- One of two long upright sides of a welded steel base for a 370 kg palletizing robot.
- Above: a 10 mm deck plate whose underside lies 110 mm over the floor. Its straight side runs from −945 to 570 mm, measured along the base from the robot's axis.
- At 570 it meets the face of a cross beam.
- Truck tines, 160 × 50 mm, enter from the side along the floor, centred at −292 and 248 mm. The truck lifts the whole base by this part and its twin.
- Upright cross plates stand 110 mm either side of each tine's centre line and are welded to this part.
- Dry factory floor, knocks from pallets. 400 a year.

The web fills the space between deck and floor: 1,515 mm long and 110 mm high. It is laser cut from 6 mm S235 and welded under the deck's edge, so one flat piece forms both the skirt and the beam that stiffens the deck.

Two notches, 220 mm wide and 62 mm high, let the tines in with 30 mm to spare on each side and 12 mm above. They are open at the floor, because the tines slide in along it. Their sides line up with the cross plates.

When the truck lifts, each notch's upper edge takes about 370 × 9.81 / 4 = 0.9 kN. The 48 mm of web left above it, backed by the deck, carries that with ease. The notches' upper corners have a 5 mm radius, so no sharp corner starts a crack.

The part in build123d (millimetres):

```python
"""Side web."""

from functools import cache
from build123d import *

DECK_Z, DECK_T, WEB_T = 120, 10, 6
WEB_H = DECK_Z - DECK_T
BASE_FRONT = -945
BEAM_FRONT = 570
FORK_YS, FORK_W, FORK_H = (-292, 248), 220, 62
DOWN = (Align.CENTER, Align.CENTER, Align.MAX)


def on_level(points, z, flip=False):
    """Places at height z whose own -z points down, or up if flipped."""
    return [Pos(x, y, z) * Rot(180 if flip else 0, 0, 0) for x, y in points]


def drilled(places, d, depth):
    with Locations(*places):
        Cylinder(d / 2, depth, align=DOWN, mode=Mode.SUBTRACT)


def plate(outline, thickness, holes=()):
    """A flat piece on z = 0; holes are (points, diameter)."""
    with BuildPart() as piece:
        extrude(outline, thickness, dir=(0, 0, 1))
        for points, d in holes:
            drilled(on_level(points, thickness), d, thickness)
    return piece.part


def polygon(points):
    return Face(Wire.make_polygon([(x, y, 0) for x, y in points]))


def oblong(x, y, r=0):
    face = polygon([(x[0], y[0]), (x[1], y[0]), (x[1], y[1]), (x[0], y[1])])
    return face.fillet_2d(r, face.vertices()) if r else face


@cache
def make_side_web():
    """x runs along the base; two notches take the fork's tines."""
    outline = oblong((BASE_FRONT, BEAM_FRONT), (0, WEB_H))
    for y in FORK_YS:
        outline -= oblong((y - FORK_W / 2, y + FORK_W / 2), (-10, FORK_H), 5)
    return plate(outline, WEB_T)


result = make_side_web()
```
